Nine pivots in a panic bar, in the latch and in the pad's linkage, are to share one pin. At 30,000 bars that makes 270,000 a year.

- Holes are 5.1 mm, in steel sheet, cast stainless and aluminium.
- The outer faces of every joint are 28 mm apart.
- At some pivots a moving skirt passes 3.3 mm outside those faces, at both ends.
- Pins go in by hand from one side, must not work out in 200,000 openings, and have to come out again for repair.
- Worst load: 1,327 N across the latch's pin, from cheeks 3 mm thick into a part that fills the space between them.
- The joints are greased once and may run dry later.

Shared by nine joints, the pin is sized by the latch. At 4.96 mm diameter it carries 1,327 N in double shear at 34 N/mm², and it runs with 0.14 mm of play in the holes.

A head on one end and a ring in a groove on the other keep it in, and the ring comes off with a simple tool. The head is 7 mm across and 1.6 mm high, small enough to be formed cold in two blows. The groove, 4 mm in diameter for a standard DIN 6799 ring, starts 28.5 mm from the head, so the joint keeps 0.5 mm of end play and can't be pinched. The shank ends 2.5 mm outside the joint, which leaves 0.8 mm to the skirt.

Dry running decides the material: 16MnCr5, case hardened to about 56 HRC and ground, then zinc plated and baked. The groove is rolled, and the tip is rounded by 0.5 mm so that it finds the holes.

The model, in CadQuery:

```python
"""Pin."""

import cadquery as cq

PIN_D = 4.96
GRIP = 28
PIN_HEAD_D, PIN_HEAD_H, GROOVE_D, CLIP_T = 7, 1.6, 4, 0.7  # groove for a DIN 6799 4 ring
GROOVE_AT, PIN_L = GRIP + 0.5, GRIP + 2.5

# head below z = 0, shank above
pin = (
    cq.Workplane("XY")
    .circle(PIN_HEAD_D / 2)
    .extrude(-PIN_HEAD_H)
    .union(cq.Workplane("XY").circle(PIN_D / 2).extrude(PIN_L))
)

# both ends, then the head's upper rim and the corner under the shank
pin = pin.faces("<Z or >Z").edges().fillet(0.5)
pin = pin.edges(
    cq.selectors.BoxSelector((-PIN_HEAD_D, -PIN_HEAD_D, -0.01), (PIN_HEAD_D, PIN_HEAD_D, 0.01))
).fillet(0.2)

groove = (
    cq.Workplane("XY", origin=(0, 0, GROOVE_AT))
    .circle(PIN_D)
    .circle(GROOVE_D / 2)
    .extrude(CLIP_T + 0.05)
)

result = pin.cut(groove)
```
